A robot joint's rear cap has a 10 mm access port to its electronics, 20 mm from the cap's centre, and we need a removable cover for it, ten a year. The cap's wall is 2.5 mm thick there and has two M2.5 threads, 10 mm to each side of the port, on a line square to the radius. The cover lies on a flat face 65 mm across, must leave a 15 mm recess at its centre free, and only has to keep out dust and fingers in a dry room.

With no load and no seal to think of, a flat plate does the job. It is cut by laser from aluminium sheet and anodised, with no second operation.

The outline is a slot shape of 15 x 32 mm. It overlaps the port by 2.5 mm on each side and leaves over 4 mm of metal beyond each screw hole. Its inner edge stays 5 mm clear of the central recess, and its round ends keep about 3 mm inside the edge of the flat.

Thickness follows from the screws. With 1.5 mm of cover, a standard M2.5 x 4 screw reaches exactly through the 2.5 mm wall and doesn't stick out toward the electronics. The holes are 2.9 mm, so the cover drops on without fitting.

The model, in CadQuery:

```python
"""Port cover. Its origin is the port's centre, 20 mm from the cap's; z = 0 lies on the cap's flat face and z points away from the cap."""

import cadquery as cq

OVAL, OVAL_PITCH = (15, 32, 1.5), 20
CLEAR = {2: 2.2, 2.5: 2.9, 3: 3.4, 4: 4.5, 5: 5.5, 6: 6.6}

OVAL_SCREWS = [(0, y * OVAL_PITCH / 2) for y in (-1, 1)]

result = (
    cq.Workplane("XY")
    .slot2D(OVAL[1], OVAL[0], 90)
    .extrude(OVAL[2])
    .cut(
        cq.Workplane("XY")
        .pushPoints(OVAL_SCREWS)
        .circle(CLEAR[2.5] / 2)
        .extrude(OVAL[2])
    )
)
```
